- Drives the hollow input shaft of a robot's forearm reducer from a T5 belt, 10 mm wide. The motor's wheel has 20 teeth and flanges; the reduction is 1.6.
- Datum: the shaft's end face. The belt runs from 0 to 10 mm outside it.
- The shaft is 38 mm outside and 29 mm inside, with six M3 threads, 11 mm deep, on a 33.5 mm circle in its end.
- The reducer's housing begins 10 mm behind the datum.
- A 25 mm cable tube passes through the middle and turns at another speed. It must not be touched.
- 3.6 N m at peak, about 3,200 rpm.
- 600 a year. The works cannot cut belt teeth.

A 1.6 reduction from 20 teeth needs 32. As we cut no teeth, the pulley is sawn from bought T5 toothed bar in 6061-T6, then turned and drilled.

The tube rules out a solid hub, so the pulley bolts to the shaft's end. A 38 mm recess, 3 mm deep, centres it on the shaft's outside. Screws in six M3 clearance holes take the torque by friction: 3.6 / 0.01675 = 215 N in all, or 36 N a screw. The bore is 27 mm, which leaves 1 mm all round the tube.

The toothed face is 14 mm wide for a 10 mm belt, 1 mm over on the outer side and 3 mm over the shaft. It has no flanges, since the motor's wheel guides the belt. The inner end stops 7 mm short of the reducer's housing.

The part in CadQuery (millimetres):

```python
"""J4 pulley. The belt runs from z = 0 to 10; the shaft's end face lies on z = 10, and +z points to the reducer."""

import math
import cadquery as cq


def polar(radius, angle, centre=(0, 0)):
    return centre[0] + radius * math.cos(math.radians(angle)), centre[1] + radius * math.sin(math.radians(angle))


LEAD = 0.5  # lead-in chamfers
CLEAR = {3: 3.4, 4: 4.5, 5: 5.5, 6: 6.6, 8: 9, 10: 11, 12: 14}
BELT_PITCH = 5
MODULE, TIP_RELIEF = BELT_PITCH / math.pi, 0.42
GROOVE_WIDE, GROOVE_DEEP, GROOVE_ANGLE, GROOVE_TIP, GROOVE_ROOT = 2.96, 1.25, 50, 0.6, 0.4  # DIN 7721 T5, form SE

teeth, belt, bore = 32, 10, 27
low, over = -1, 3
pilot, pilot_depth = 38, 3
bolt_m, bolt_count, bolt_circle = 3, 6, 33.5

top = belt + over
tip = round(MODULE * teeth / 2 - TIP_RELIEF, 2)

# The corners of the groove on +x, as radius and angle
groove_top, root = math.sqrt(tip ** 2 - GROOVE_WIDE ** 2 / 4), tip - GROOVE_DEEP
floor = GROOVE_WIDE / 2 - (groove_top - root) * math.tan(math.radians(GROOVE_ANGLE / 2))
tip_angle = math.degrees(math.atan2(GROOVE_WIDE / 2, groove_top))
root_radius, root_angle = math.hypot(root, floor), math.degrees(math.atan2(floor, root))


def from_axis(edge):
    centre = edge.Center()
    return math.hypot(centre.x, centre.y)


# Toothed bar
pitch_angle = 360 / teeth
outline = cq.Workplane("XY", origin=(0, 0, low)).moveTo(*polar(tip, -tip_angle))
for k in range(teeth):
    angle = k * pitch_angle
    outline = (
        outline
        .lineTo(*polar(root_radius, angle - root_angle))
        .lineTo(*polar(root_radius, angle + root_angle))
        .lineTo(*polar(tip, angle + tip_angle))
        .threePointArc(polar(tip, angle + pitch_angle / 2), polar(tip, angle + pitch_angle - tip_angle))
    )
wheel = outline.close().extrude(top - low)
wheel = wheel.edges("|Z").filter(lambda e: from_axis(e) < tip - 0.5).fillet(GROOVE_ROOT)
wheel = wheel.edges("|Z").filter(lambda e: from_axis(e) > tip - 0.01).fillet(GROOVE_TIP)

# Bore, and the seat on the hollow shaft's spigot
wheel = wheel.faces(">Z").workplane(origin=(0, 0, top)).cboreHole(bore, pilot, pilot_depth)
wheel = wheel.faces("<Z").edges(cq.selectors.NearestToPointSelector((0, 0, low))).chamfer(0.3)
wheel = wheel.faces(">Z").edges(cq.selectors.NearestToPointSelector((0, 0, top))).chamfer(LEAD)

# Screws into the hollow shaft
wheel = (
    wheel.faces(">Z").workplane(origin=(0, 0, top))
    .polarArray(bolt_circle / 2, 0, 360, bolt_count)
    .hole(CLEAR[bolt_m])
)

result = wheel
```
